- Front, console and top of a rolling water chiller, splashed when filled; 400 a year.
- Datum: cabinet's front left floor corner; x right, y back, z up, in mm.
- Column: face x 85; M4 screws at y 16, z 120/332, and z 509, y 90/300/510.
- Base: ledge z 45, 5 mm pegs at x 120/365, y 10.
- Rear panel: inner face y 547.6; M4 at x 127.5/357.5, z 509.
- Right panel: outer face x 398.5, top edge z 521.8.
- Filler: seal face z 523.8, x 135, y 145; cap boss 40 across.
- Console plane: 22° back from y 0, z 405. Centred 63 up it: display 88 x 36 at x 238; 9 mm keys at x 335.5/366, ±7.5; board posts at x 182/322/380, ±24. A glued overlay runs unbroken over the keys, and a lens closes the display's window.
- Rocker cut-out: 25 high, 14 wide, x 372.5, z 363.
- Condenser behind x 85–345, z 72–336 draws 460 m³/h; no 12 mm finger may enter.

Air inlet, console and filler all lie on surfaces that get splashed and wiped, so I fold them from one sheet with no joint between them. It is 1.2 mm DC01 steel, punched, folded and powder coated.

Thirteen louvres, 290 long, face the condenser. They lean in 9 mm over a height of 15, which leaves 9 − 1.2 = 7.8 mm open at the top, and 7.8 × cos 31° = 6.7 mm square to the flap, too narrow for a 12 mm finger. At that throat they open about 245 cm² together, so the air enters at 0.128 / 0.0245 = 5.2 m/s.

A 10 mm lip on the right covers the side panel's edge. On the left, flanges lie against the column, and another at the rear lies inside the rear panel. Their screws go into tapped collars 2.5 mm long, because 1.2 mm of sheet holds fewer than two turns of M4 thread. The foot turns in 15 mm to stand on the base, with 5.5 mm holes over the pegs.

Each pair of keys shares one window, 35 by 20. The filler hole is 43, which leaves 1.5 mm round the cap's boss.

The part in CadQuery (millimetres):

```python
"""Hood."""

from math import cos, radians, sin, tan
import cadquery as cq

UP, RIGHT = (0, 0, 1), (1, 0, 0)
W, D, SKIRT, TOP = 400, 550, 45, 525
T = 1.2  # sheet, bent at an inside radius of one thickness
RELIEF = 2.5 * T
NOTCH = 1.5
LIP = 10
SEAM = 24
TOE = 15
SEAM_INSET, TOE_INSET = 16, 10  # their screws and pegs from the bend
REAR = D - 2 * T
FLOOR = 72
COLLAR_H = 1.3
STANDOFF_HOLE = 4.2
COLUMN_W = 85
KNEE, LEAN = 405, 22
BROW, SLOPE = (TOP - KNEE) * tan(radians(LEAN)), (TOP - KNEE) / cos(radians(LEAN))
HOOD_X = (COLUMN_W + W) / 2
LOUVRE_L, LOUVRE_W, LOUVRE_H, LOUVRE_PITCH = 290, 15, 9, 20
LOUVRES = [(HOOD_X, 0, 69.5 + i * LOUVRE_PITCH) for i in range(13)]
HOOD_TOE = (95, 390)
PEG_HOLE = 5.5
HOOD_PEGS = [(x, TOE_INSET) for x in (120, 365)]
CONSOLE = cq.Plane((0, 0, KNEE), RIGHT, (0, -cos(radians(LEAN)), sin(radians(LEAN))))
BAND_Y = 63
DISPLAY = (238, BAND_Y)
VIEW = (88, 36)
KEYS = [(x, BAND_Y) for x in (335.5, 366)]
KEY_WINDOW = (35, 20)
DISPLAY_POSTS = [(x, BAND_Y + y) for x in (182, 322, 380) for y in (-24, 24)]
SWITCH_AT = (372.5, 0, 363)
SWITCH_CUT = (25, 14)
CAP = (135, 145)
FILL_HOLE = 43
SCREWS = {
    "hood rear": [(HOOD_X + x, TOP - SEAM_INSET) for x in (-115, 115)],
    "seam": [(SEAM_INSET, z) for z in (120, 332)] + [(y, TOP - SEAM_INSET) for y in (90, 300, 510)],
}


def folded(plane, line, start, end, t=T):
    """A bent strip: the metal lies left of the line, from start to end across the plane."""
    points = [cq.Vector(point) for point in line]
    lefts = [cq.Vector(UP).cross(b - a).normalized() for a, b in zip(points, points[1:])]
    backs = [
        point + (a + b) * (t / (1 + a.dot(b)))
        for point, a, b in zip(points, lefts[:1] + lefts, lefts + lefts[-1:])
    ]
    section = cq.Sketch().polygon([*points, *backs[::-1], points[0]])
    for point, back, a, b in zip(points[1:], backs[1:], lefts, lefts[1:]):
        for corner, radius in zip((point, back), (2 * t, t) if a.cross(b).z > 0 else (t, 2 * t)):
            nearest = cq.selectors.NearestToPointSelector(corner.toTuple())
            section = section.reset().vertices(nearest).fillet(radius)
    section = section.reset()
    offset = -end if plane == "XZ" else start
    return cq.Workplane(plane).workplane(offset=offset).placeSketch(section).extrude(end - start)


def block(x, y, z):
    size = [b - a for a, b in (x, y, z)]
    return cq.Workplane(origin=(x[0], y[0], z[0])).box(*size, centered=False)


def tapped_collars(body, seats, d=4):
    length = T + COLLAR_H
    body = body.union(seats.circle((d + T) / 2).extrude(length))
    return body.cut(seats.circle(d / 2).extrude(length))


def louvre():
    """The room that a louvre tool pushes in: cut along the top, hinged at the bottom."""
    form = (
        cq.Workplane("YZ")
        .polyline([(0, -LOUVRE_W / 2), (LOUVRE_H, LOUVRE_W / 2), (0, LOUVRE_W / 2)])
        .close()
        .extrude(LOUVRE_L / 2, both=True)
    )
    half = LOUVRE_L / 2
    ends = (
        cq.Workplane("XY")
        .polyline([(-half, 0), (half, 0), (half - LOUVRE_H, LOUVRE_H), (LOUVRE_H - half, LOUVRE_H)])
        .close()
        .extrude(LOUVRE_W, both=True)
    )
    return form.intersect(ends)


left, right = COLUMN_W + RELIEF, W - RELIEF
across_slope = cq.Plane((0, 0, KNEE), RIGHT, CONSOLE.yDir)
lip = [(left, 0), (W, 0), (W, LIP)]  # the side panel tucks in behind it

hood = (
    folded("YZ", [(REAR - RELIEF, TOP), (BROW, TOP), (0, KNEE), (0, SKIRT)], left, right)
    .union(folded("YZ", [(REAR, TOP - SEAM), (REAR, TOP), (REAR - LIP, TOP)], left, W - LIP))
    .union(block((COLUMN_W, left), (0, T), (SKIRT, FLOOR + 1 - NOTCH)))
    .union(folded("XY", lip, SKIRT, KNEE - 2.2))
    .union(folded(across_slope, lip, 2.2, SLOPE - RELIEF))
    .union(folded("XZ", [(W, TOP - LIP), (W, TOP), (left, TOP)], BROW + RELIEF, REAR - RELIEF))
)

mitre = (
    cq.Workplane("YZ")
    .rect(3 * LIP, 0.4)
    .extrude(-T)
    .rotate((0, 0, 0), (1, 0, 0), -45 - LEAN / 2)
    .translate((W, BROW, TOP))
)
hood = (
    hood.cut(mitre)
    .union(folded("XY", [(COLUMN_W, SEAM), (COLUMN_W, 0), (right, 0)], FLOOR + 1, KNEE - 2.2))
    .union(folded("XZ", [(right, TOP), (COLUMN_W, TOP), (COLUMN_W, TOP - SEAM)], BROW + LIP, REAR - RELIEF))
    .union(folded(across_slope, [(COLUMN_W, LIP), (COLUMN_W, 0), (right, 0)], LIP, SLOPE - RELIEF))
)

# the foot of the front sheet turns in, to stand on the base's ledge
hood = hood.cut(
    block((HOOD_TOE[0] - NOTCH, HOOD_TOE[1] + NOTCH), (0, T), (SKIRT, SKIRT + RELIEF))
).union(folded("YZ", [(0, SKIRT + LIP), (0, SKIRT), (TOE, SKIRT)], *HOOD_TOE))

form = louvre().val()
louvres = cq.Workplane().pushPoints(LOUVRES).eachpoint(lambda place: form.moved(place))
hood = hood.union(louvres.translate((0, T, 0))).cut(louvres)

console_cuts = (
    cq.Workplane(CONSOLE)
    .moveTo(*DISPLAY)
    .rect(VIEW[0] + 2, VIEW[1] + 2)
    .pushPoints(KEYS)
    .slot2D(*KEY_WINDOW, 90)
    .pushPoints(DISPLAY_POSTS)
    .circle(STANDOFF_HOLE / 2)
    .extrude(-T)
)
hood = (
    hood.cut(console_cuts)
    .cut(cq.Workplane("XZ", origin=SWITCH_AT).rect(*SWITCH_CUT[::-1]).extrude(-T))
    .cut(cq.Workplane("XY", origin=(*CAP, TOP)).circle(FILL_HOLE / 2).extrude(-T))
    .cut(cq.Workplane("XY", origin=(0, 0, SKIRT)).pushPoints(HOOD_PEGS).circle(PEG_HOLE / 2).extrude(T))
)
hood = tapped_collars(hood, cq.Workplane("YZ", origin=(COLUMN_W, 0, 0)).pushPoints(SCREWS["seam"]))
hood = tapped_collars(hood, cq.Workplane("XZ", origin=(0, REAR, 0)).pushPoints(SCREWS["hood rear"]))

result = hood
```
